Inside a patrol robot, a welded aluminium tower carries a camera mast and a turning head. It stands on two steel cross bars, with one foot on each. Design the foot for the worse place, under the mast, and use it for both: 120 a year.

Datum: the middle of the bar's top face.

- The bar is 25 mm wide, with M6 rivet nuts 85 mm either side of the middle.
- Two 25 x 25 mm aluminium legs stand on the foot, 50 mm either side.
- Someone pushing the mast's top with 150 N tips the foot along the bar with 140 N m, so one leg pulls up with 1.4 kN and the other presses down.
- An electronics box begins 15 mm from the bar's centre line. Its rubber mounts begin 130 mm from the middle.
- Dry. The tower is unscrewed only for major repairs.

Leg and screw don't line up, so the foot works in bending between them. Tipping about the far leg, the lifted side's screw holds 140 N m / 135 mm = 1.04 kN. The foot bends most at that leg's inner face: 1.04 kN x 47.5 mm - 1.4 kN x 12.5 mm = 32 N m.

The legs are welded on, and welding softens 6061 to a yield of about 110 MPa. A 28 x 12 mm section sees 48 MPa. At 6 mm it would see 190 and bend, so the foot is 12 mm thick.

It is a plain laser-cut bar of 28 x 196 mm with 4 mm corners. The width leaves 1.5 mm beside each leg for a weld and 1 mm to the electronics box.

The two screw holes are 7.5 mm for M6. A welded tower doesn't land exactly on nuts in a welded frame, and this gives 0.75 mm each way. Indoors the alloy needs no coating.

The part in build123d (millimetres):

```python
"""Tower foot."""

from build123d import *

TUBE = 25
SETTING_HOLE = 7.5
FOOT_SCREW_Y = 85
TOWER_FOOT = 12
DOWN = (Align.CENTER, Align.CENTER, Align.MAX)
SIDES = (-1, 1)


def holes(spots, d, depth, countersink=0):
    """Holes down the z axis of each place. With a countersink they take an ISO 10642 head."""
    with Locations(*spots):
        Cylinder(d / 2, depth, align=DOWN, mode=Mode.SUBTRACT)
        if countersink:
            Cone(d / 2, countersink / 2, (countersink - d) / 2, align=DOWN, mode=Mode.SUBTRACT)


with BuildPart() as foot:
    with BuildSketch():
        RectangleRounded(TUBE + 3, 2 * FOOT_SCREW_Y + 26, 4)
    extrude(amount=TOWER_FOOT)
    holes([Pos(0, side * FOOT_SCREW_Y, TOWER_FOOT) for side in SIDES], SETTING_HOLE, TOWER_FOOT)

result = foot.part
```
